A toy's solar panel lies in a two-part tray that tips on a ball. Design the upper part. Heights are from the seam, positions from the tray's centre, in mm.
- Lower part: outline 34 × 45.8 at the seam, a superellipse of exponent 5.4; four bosses at (±8, ±11) end at height 1.0, with six-sided holes 1.9 across flats and 3.6 deep.
- Panel: 24.6 × 37.6 × 2.3, glued in, facing up. Two 0.7 leads leave the middle of its back, each with a connector 2.0 × 1.3 that is threaded through singly.
- Foam ring: 13 across, 3 thick, stuck underneath at the centre. The ball's surface under its inner edge is at height −0.9, and should squeeze it by about a third.
- The seam should look deliberate.
- 60,000 a year, assembled without tools.

The foam sets the height of the ceiling. At 1.0 mm above the seam it leaves 1.9 mm for a 3 mm ring, a squeeze of just over a third. The lower part's bosses end at the same height, so they stop the lid there.

Above the ceiling come 1.2 mm of plate and a pocket 1.0 mm deep, 24.8 × 37.8, which gives the panel 0.1 mm on each side. The panel stands 1.3 mm proud, so the rounded bezel doesn't shade it. A 4 mm hole in the middle passes one connector beside the other's lead.

Four 2.0 mm pegs, 3 long, press into the six-sided holes. The lower edge is set back by 0.3 mm all round, which turns the seam into an even groove and hides a small mismatch between the parts.

Injection-moulded ABS suits it: everything opens along one direction.

CAD program (CadQuery, mm):

```python
"""Tray top. Here z = 0 is the ball's centre, and the seam lies at z = 4.3."""

import math
import cadquery as cq

PEG_D = 2.0
PEG_LENGTH = 3.0
RUN = 0.2
LEAD = 0.3
SEAM_GROOVE = 0.3
TRAY_W, TRAY_L, TRAY_FULLNESS, TRAY_SEAM, TRAY_TOP, TRAY_WALL = 34.0, 45.8, 5.4, 4.3, 7.5, 1.2
BEZEL = [(TRAY_SEAM, 0), (5.5, 0.05), (6.5, 0.4), (7.2, 1.0), (TRAY_TOP, 1.7)]
TRAY_PEGS = [(x, y) for x in (-8, 8) for y in (-11, 11)]
PANEL_W = 24.6
PANEL_L = 37.6
PANEL_SUNK = 1.0
LEAD_HOLE = 4.0
POCKET_Z = TRAY_TOP - PANEL_SUNK


def peg(x, y, z, d=PEG_D):
    """A pin with a lead-in at its end."""
    profile = [
        (0, 0),
        (d / 2, 0),
        (d / 2, LEAD - PEG_LENGTH),
        (d / 2 - LEAD / 2, -PEG_LENGTH),
        (0, -PEG_LENGTH),
    ]
    return cq.Workplane("XZ").polyline(profile).close().revolve(360, (0, 0), (0, 1)).translate((x, y, z))


def about(middle, size):
    return middle - size / 2, middle + size / 2


def full_arc(a, b, fullness, count=14):
    """Points on half an oval, from (a, 0) over (0, b) to (-a, 0); fullness 2 is an ellipse."""
    turns = [math.pi * k / count for k in range(count + 1)]
    radii = [(abs(math.cos(t)) ** fullness + abs(math.sin(t)) ** fullness) ** (-1 / fullness) for t in turns]
    return [(a * r * math.cos(t), b * r * math.sin(t)) for t, r in zip(turns, radii)]


def ring_through(points, z):
    edge = cq.Edge.makeSpline(
        [cq.Vector(x, y, z) for x, y in points],
        periodic=True,
        parameters=list(range(len(points) + 1)),
    )
    return cq.Wire.assembleEdges([edge])


def tray_body(rows):
    rings = []
    for z, less in rows:
        half = full_arc(TRAY_W / 2 - less, TRAY_L / 2 - less, TRAY_FULLNESS, 24)
        rings.append(ring_through(half[:-1] + [(-x, -y) for x, y in half[:-1]], z))
    return cq.Workplane(obj=cq.Solid.makeLoft(rings))


def make_tray_top():
    ceiling = POCKET_Z - TRAY_WALL
    groove = (
        cq.Workplane("XY", origin=(0, 0, TRAY_SEAM))
        .box(2 * TRAY_W, 2 * TRAY_L, 2 * SEAM_GROOVE)
        .cut(tray_body([(z, SEAM_GROOVE) for z in about(TRAY_SEAM, 2)]))
    )
    cavity = tray_body([(TRAY_SEAM, TRAY_WALL + SEAM_GROOVE), (ceiling, TRAY_WALL + SEAM_GROOVE + 1)])
    pocket = (
        cq.Workplane("XY", origin=(0, 0, POCKET_Z))
        .rect(PANEL_W + RUN, PANEL_L + RUN)
        .extrude(PANEL_SUNK)
        .edges("|Z")
        .fillet(0.6)
    )
    lead_hole = cq.Workplane("XY").circle(LEAD_HOLE / 2).extrude(TRAY_TOP)

    tray = tray_body(BEZEL).cut(groove).cut(cavity).cut(pocket).cut(lead_hole)
    for x, y in TRAY_PEGS:
        tray = tray.union(peg(x, y, ceiling))
    return tray


result = make_tray_top()
```
